Job: hold the outer ring of the bearing on which a robot's tool flange turns, and join it to the wrist head. Flange, bearing and gear are assembled on the bench and go into the head from the front as one unit.

Datum: the head's front face; z forward; mm.
- Head: bore 78, with a 1 mm O-ring in a step at its mouth, 80.8 across; eight M3 threads on an 85 circle.
- Bearing: 60 × 76 × 8, from z 3 to 11.
- Cap in front: 94 across, clamps the bearing's outer ring. Its rim comes to z 10, and its screws run on into the head. A 1 mm O-ring seals it round the bearing.
- Inside: a nut 66 across, z −3.5 to 3. Behind z −4: a gear 75 across.
- Tilting moment up to 84 N·m.
- 1,500 a year.

The bearing needs a shoulder behind it, but the 75 mm gear has to pass into the head. A shoulder cast into the head would block it. A separate ring solves this: it goes on the flange before the gear does.

It is turned from 6061 tube. A 77.96 mm spigot, 3 mm long, centres it in the head. The bearing's seat is 75.99 mm, a light press fit, and ends at a shoulder with a 71 mm bore, which clears the nut by 2.5 mm all round.

The front face lies at z 9.8. The bearing stands 1.2 mm proud of it, so the cap presses on the bearing and not on this ring. A step 0.6 mm deep round the seat takes the cap's O-ring, and the flat rear face covers the head's. Eight plain 3.4 mm holes let the cap's screws through, so one set of screws holds cap, ring and head together.

CAD program (build123d, mm):

```python
"""J6 bearing ring. The head's front face, z 0 in the brief, lies at z 52 here; z points forward in both."""

import math
from collections import namedtuple
from build123d import *

X, Y, Z = Vector(1, 0, 0), Vector(0, 1, 0), Vector(0, 0, 1)


def facing(at, way):
    """The plane through a point whose normal is way."""
    way = Vector(way)
    return Plane(at, Y if abs(way.Y) < 1e-6 and abs(way.X) > 1e-6 else X if abs(way.X) < 1e-6 else Z, way)


def station(at, way):
    """The place of a round piece that is drawn along z."""
    return facing(at, way).location


def oblong(u0, u1, v0, v1, radius=0):
    return [(u0, v0, radius), (u1, v0, radius), (u1, v1, radius), (u0, v1, radius)]


def centred(width, height, radius=0, at=(0, 0)):
    return oblong(at[0] - width / 2, at[0] + width / 2, at[1] - height / 2, at[1] + height / 2, radius)


def circle_of(plane, pitch_circle, count, first=0):
    """Points on a pitch circle: count of them evenly spaced, or at a list of angles."""
    angles = [first + 360 * k / count for k in range(count)] if isinstance(count, int) else count
    return [plane.from_local_coords((X * (pitch_circle / 2)).rotate(Axis.Z, a)) for a in angles]


def point(frame, *at):
    return (frame * Pos(*at)).position


def direction(frame, way):
    return point(frame, way) - frame.position


Holes = namedtuple("Holes", "kind at out d depth")
Ring = namedtuple("Ring", "bore d width")
PITCH = {3: 0.5, 4: 0.7, 5: 0.8, 6: 1, 8: 1.25, 10: 1.5, 12: 1.75, 14: 2, 16: 2, 20: 2.5}
CLEAR = {3: 3.4, 4: 4.5, 5: 5.5, 6: 6.6, 8: 9, 10: 11, 12: 13, 16: 18}
CAP_HEAD = {3: 5.5, 4: 7, 5: 8.5, 6: 10, 8: 13, 10: 16, 12: 18, 16: 24}
LEAD_IN = 0.5
PILOT_PLAY = 0.04
TIGHT = 0.01  # the interference of a bearing's ring
NIP = 0.2  # the gap left between the cap's rim and this ring, so that the cap clamps the bearing
MARK_WIDTH, MARK_DEPTH, MARK_LENGTH = 1.5, 1, 8


def shifted(holes, by):
    return [Vector(p) + holes.out * by for p in holes.at]


def passing(tapped, grip, recess=0, sunk=False):
    """The clearance holes over tapped ones, with a counterbore or countersink for the head."""
    holes = [Holes("drill", shifted(tapped, grip + recess), tapped.out, CLEAR[tapped.d], grip + recess)]
    if recess:
        holes.append(Holes("spot", holes[0].at, tapped.out, CAP_HEAD[tapped.d] + (0.5 if tapped.d < 5 else 1.5), recess))
    if sunk:
        holes.append(Holes("sink", holes[0].at, tapped.out, 2.24 * tapped.d, 1.12 * tapped.d))
    return holes


def seen_from(place, holes):
    """The same holes in the coordinates of a piece that stands at place."""
    back = place.inverse()
    return [h._replace(at=[point(back, p) for p in h.at], out=direction(back, h.out)) for h in holes]


ON_X = station((0, 0, 0), X)
J5_BEARING = Ring(70, 86, 8)
J6_BEARING = Ring(60, 76, 8)
CROSS_BEARING = Ring(15, 35, 11)
(J5_JOURNAL, J5_SEAT), (J6_JOURNAL, J6_SEAT), (CROSS_JOURNAL, CROSS_SEAT) = ((bearing.bore + TIGHT, bearing.d - TIGHT) for bearing in (J5_BEARING, J6_BEARING, CROSS_BEARING))
CAP = Ring(70, 94, 6)
CAP_CIRCLE = 85
CAP_RECESS = 1
RING_PROUD = CAP_RECESS + NIP
J6_ROLLER = 55
HEAD_ROOM = 78
HEAD_FRONT = 52
J6_CAP_TAPS = Holes("tap", circle_of(Plane(ON_X).offset(HEAD_FRONT), CAP_CIRCLE, 8, 22.5), X, 3, 8)
J6_CAP = J6_ROLLER + J6_BEARING.width
J6_RING_FACE, J6_RING_STEP = J6_CAP - RING_PROUD, J6_CAP - CAP_RECESS - 0.8
BEARING_RING_SECTION = [(CAP.bore + 1, HEAD_FRONT - 3), (HEAD_ROOM - PILOT_PLAY, HEAD_FRONT - 3), (HEAD_ROOM - PILOT_PLAY, HEAD_FRONT), (CAP.d, HEAD_FRONT), (CAP.d, J6_RING_FACE),
                        (J6_BEARING.d + 2.8, J6_RING_FACE), (J6_BEARING.d + 2.8, J6_RING_STEP), (J6_SEAT, J6_RING_STEP), (J6_SEAT, J6_ROLLER), (CAP.bore + 1, J6_ROLLER)]
BEARING_RING_HOLES = seen_from(ON_X, passing(J6_CAP_TAPS, J6_RING_FACE - HEAD_FRONT))


def corner_arcs(corners):
    """Start, middle and end of the arc at each corner (u, v, radius) of a polygon."""
    points, arcs = [Vector(c[0], c[1]) for c in corners], []
    for k, corner in enumerate(corners):
        p, radius = points[k], corner[2] if len(corner) > 2 else 0
        a, b = (points[k - 1] - p).normalized(), (points[(k + 1) % len(points)] - p).normalized()
        half = math.acos(a.dot(b)) / 2
        run = radius / math.tan(half)
        arcs.append((p + a * run, p + (a + b).normalized() * (radius / math.sin(half) - radius), p + b * run) if radius else (p, p, p))
    return arcs


def outline(corners, plane=Plane.XY):
    """A polygon with rounded corners (u, v, radius)."""
    arcs, edges = corner_arcs(corners), []
    for (a, m, b), following in zip(arcs, arcs[1:] + arcs[:1]):
        if (a - b).length > 1e-6:
            edges.append(Edge.make_three_point_arc(a, m, b))
        if (following[0] - b).length > 1e-6:
            edges.append(Edge.make_line(b, following[0]))
    face = Face(Wire(edges))
    return plane * (face if face.normal_at().Z > 0 else -face)


def prism(corners, plane, height):
    return Solid.extrude(outline(corners, plane), plane.z_dir * height)


def half_section(profile, plane=Plane.XY):
    """The half section (diameter, z, radius) of a round body on the plane's normal."""
    return outline([(p[0] / 2, *p[1:]) for p in profile], Plane(plane.origin, plane.x_dir, -plane.y_dir))


def spun(profile, plane=Plane.XY):
    return Solid.revolve(half_section(profile, plane), 360, Axis(plane.origin, plane.z_dir))


def hole_section(holes):
    """Half section of one hole, from its mouth down."""
    kind, _, _, d, depth = holes
    if kind == "sink":
        return [(0, 0), (d, 0), (0, -d / 2)]
    if kind == "dimple":
        return [(0, 0), (d, 0), (d, -depth), (0, -depth - 0.3 * d)]
    if kind == "seat":
        return [(0, 0), (d + 2 * LEAD_IN, 0), (d, -LEAD_IN), (d, -depth), (0, -depth)]
    if kind in ("tap", "ream"):
        core, deep = drilled_first(holes)
        return [(0, 0), (d, 0), (d, -depth), (core, -depth), (core, -deep), (0, -deep - core / 2 * math.tan(math.radians(20)))]
    return [(0, 0), (d, 0), (d, -depth), (0, -depth)]


def drilled_first(holes):
    """Diameter and depth of the drill that goes before a tap or reamer."""
    if holes.kind.startswith("tap"):
        return holes.d - PITCH[holes.d], holes.depth + 2 * PITCH[holes.d]
    return round(holes.d) - 0.25 if holes.d > 13 else holes.d - 0.2, holes.depth + 1


def drill(*tables):
    """Cuts tables of holes into the part that is being built."""
    for holes in tables:
        cutter = spun(hole_section(holes))
        add([station(p, holes.out) * cutter for p in holes.at], mode=Mode.SUBTRACT, clean=False)


def engrave(*marks):
    for start, end, out in marks:
        slot = centred(MARK_LENGTH + MARK_WIDTH, MARK_WIDTH, MARK_WIDTH / 2)
        add(prism(slot, Plane((start + end) / 2, end - start, out), -MARK_DEPTH), mode=Mode.SUBTRACT, clean=False)


def chamfered(profile, size=LEAD_IN):
    """The counter-clockwise half section (diameter, z) with a lead-in at each square outer corner."""
    points, out, ends = [Vector(d / 2, z) for d, z in profile], [], [end(z for _, z in profile) for end in (min, max)]
    for k, p in enumerate(points):
        a, b = p - points[k - 1], points[(k + 1) % len(points)] - p
        c = min(size, 0.3 * a.length, 0.3 * b.length)
        square = a.normalized().cross(b.normalized()).Z > 0.999 and c > 0.1 and p.X > (0 if p.Y in ends else 3.5)
        out += [p - a.normalized() * c, p + b.normalized() * c] if square else [p]
    return [(2 * p.X, p.Y) for p in out]


def turned(profile):
    """Revolves a half section about z."""
    revolve(half_section(chamfered(profile)), Axis.Z)


def ring_section(ring, z=0):
    return [(ring.bore, z), (ring.d, z), (ring.d, z + ring.width), (ring.bore, z + ring.width)]


def groove(ring, z):
    revolve(half_section(ring_section(ring, z)), Axis.Z, mode=Mode.SUBTRACT)


def round_piece(profile, *holes, grooves=(), marks=()):
    with BuildPart() as piece:
        turned(profile)
        for ring, z in grooves:
            groove(ring, z)
        drill(*holes)
        engrave(*marks)
    return piece.part


result = round_piece(BEARING_RING_SECTION, *BEARING_RING_HOLES)
```
